- Base of a robot gripper that spreads eight jaws inside a moulding with a 660 × 380 mm opening; it must pass through that opening.
- Datum: centre of the top face, x along the length.
- Below: two webs, 10 mm thick, at x ±40, with M5 threads at y -68, 0 and 68 and a 4 mm dowel at y 34 standing out 5 mm.
- Four side units, each on four M5 screws 23 (x) by 22 mm (y) apart, centred on y ±68; each slides from x ±65 to ±160.
- Four end units, 22 (x) by 23 mm (y), centred on x ±203; each slides from y ±26 to ±152.
- Each unit's nut plate guides itself from below with two keys, 5.9 wide and 4 high, in line with its screws.
- A straight key must pass at x ±25, y ±43.3; 6 mm hoses come up near the middle.
- Each jaw pushes inward with 68 N, 29 mm above the top.
- Mill takes 600 × 400 mm; 20 a year.

All eight units slide on one face, so I cut the frame in one piece from 10 mm 6061 plate: an H of 470 × 348 mm that fits the mill and clears the opening by 16 mm a side. Slots 6 mm wide, in pairs 22 mm apart, take both the screws and the keys. They are 125 mm long for the side units and 156 mm for the end units.

Four centre windows let the key through to the wrist screws, and these and four longer ones let hoses up. Between them stay 20 mm bars over the webs. The section through the centre windows is 64 mm wide. Two end jaws bend it by 136 N × 34 mm = 4.6 N m, or 4.3 MPa. The rails are worse off: an end unit at y 152 hangs 48 mm beyond the middle of the H, and inside the slots the rail is a strip only 12 mm wide. If that strip alone took the jaw's 68 N, it would see 13.6 MPa in bending and 8.8 MPa in torsion, at most 20 MPa together. 6061-T6 yields at 240 MPa.

The dowel holes are blind and drilled from below, one round and one a slot along x. The six web holes then hold the middle of the plate down while the outline is cut from above. Its ends reach 195 mm past them and would lift under the cutter, so clamps on the edge hold them until the slots are cut, and screws through the end slots from then on.

CAD program (CadQuery, mm):

```python
"""Frame. The H frame; z = 0 is its top."""

import cadquery as cq

M5 = (5, 0.8, 4.2, 5.5, 8.5, 5, 4)
LEAD_IN = 0.3
SLIP = 0.05  # play of a sliding fit. A dowel is shut in between two blind holes: H7/m6 in one piece, sliding in the one that comes off
FRAME_L, FRAME_W, FRAME_T = 470, 348, 10
RAIL_W, MIDDLE_W, CORNER_R = 58, 208, 4
BAR = 10  # half the width of the two bars that cross in the middle
WINDOW_X, WINDOW_Y, WINDOW_R = (50, 175), (BAR, 35), 3
CENTRE_WINDOW_X, CENTRE_WINDOW_Y = (BAR, 30), (BAR, 82)
FRAME_SLOT_W, SLOT_PITCH = 6, 22
SIDE_SLOTS_Y, RAIL_SLOTS_X = [(inner, inner + SLOT_PITCH) for inner in (57, 192)]
RAIL_SLOT_Y = (11, 167)
WEB_X = 40
WEB_TOP_SCREWS = (-68, 0, 68)
WEB_TOP_PIN = 34
PIN_SLOT_L = 6
WEB_PIN_D, WEB_PIN_L, WEB_PIN_SET = 4, 12, 7  # diameter, length, depth in the web
PIN_ROOM = 1  # under the end of a dowel
PIN_SEAT_DEPTH = WEB_PIN_L - WEB_PIN_SET + PIN_ROOM
SIDES = (-1, 1)


def middle(span):
    return (span[0] + span[1]) / 2


def extent(span):
    return span[1] - span[0]


def dowel_slot():
    """The room for a dowel that is free along X, with its lead-in; z = 0 is its mouth, and it goes up."""
    room = cq.Workplane("XY").slot2D(PIN_SLOT_L, WEB_PIN_D + SLIP).extrude(PIN_SEAT_DEPTH)
    lead_in = (
        cq.Workplane("XY")
        .slot2D(PIN_SLOT_L + 2 * LEAD_IN, WEB_PIN_D + SLIP + 2 * LEAD_IN)
        .extrude(LEAD_IN, taper=45)
    )
    return room.union(lead_in)


rails = (
    cq.Workplane("XY")
    .pushPoints([(side * (FRAME_L - RAIL_W) / 2, 0) for side in SIDES])
    .rect(RAIL_W, FRAME_W)
    .extrude(-FRAME_T)
)
inner_corners = cq.selectors.BoxSelector(
    (-FRAME_L / 2 + 1, -MIDDLE_W / 2 - 1, -FRAME_T),
    (FRAME_L / 2 - 1, MIDDLE_W / 2 + 1, 0),
)
frame = (
    cq.Workplane("XY")
    .rect(FRAME_L, MIDDLE_W)
    .extrude(-FRAME_T)
    .union(rails)
    .edges("|Z")
    .edges(inner_corners)
    .fillet(CORNER_R)
)

for along, across in ((WINDOW_X, WINDOW_Y), (CENTRE_WINDOW_X, CENTRE_WINDOW_Y)):
    windows = (
        cq.Workplane("XY")
        .rarray(2 * middle(along), 2 * middle(across), 2, 2)
        .rect(extent(along), extent(across))
        .extrude(-FRAME_T)
        .edges("|Z")
        .fillet(WINDOW_R)
    )
    frame = frame.cut(windows)
for y in SIDE_SLOTS_Y:
    frame = (
        frame.rarray(2 * middle(WINDOW_X), 2 * y, 2, 2)
        .slot2D(extent(WINDOW_X), FRAME_SLOT_W)
        .cutBlind(-FRAME_T)
    )
for x in RAIL_SLOTS_X:
    frame = (
        frame.rarray(2 * x, 2 * middle(RAIL_SLOT_Y), 2, 2)
        .slot2D(extent(RAIL_SLOT_Y), FRAME_SLOT_W, 90)
        .cutBlind(-FRAME_T)
    )

frame = frame.pushPoints([(side * WEB_X, y) for side in SIDES for y in WEB_TOP_SCREWS]).hole(M5[3])
frame = (
    frame.faces("<Z")
    .workplane(origin=(-WEB_X, WEB_TOP_PIN, -FRAME_T))
    .cskHole(WEB_PIN_D + SLIP, WEB_PIN_D + 2 * LEAD_IN, 90, depth=PIN_SEAT_DEPTH)
)
frame = frame.cut(dowel_slot().translate((WEB_X, WEB_TOP_PIN, -FRAME_T)))

result = frame
```
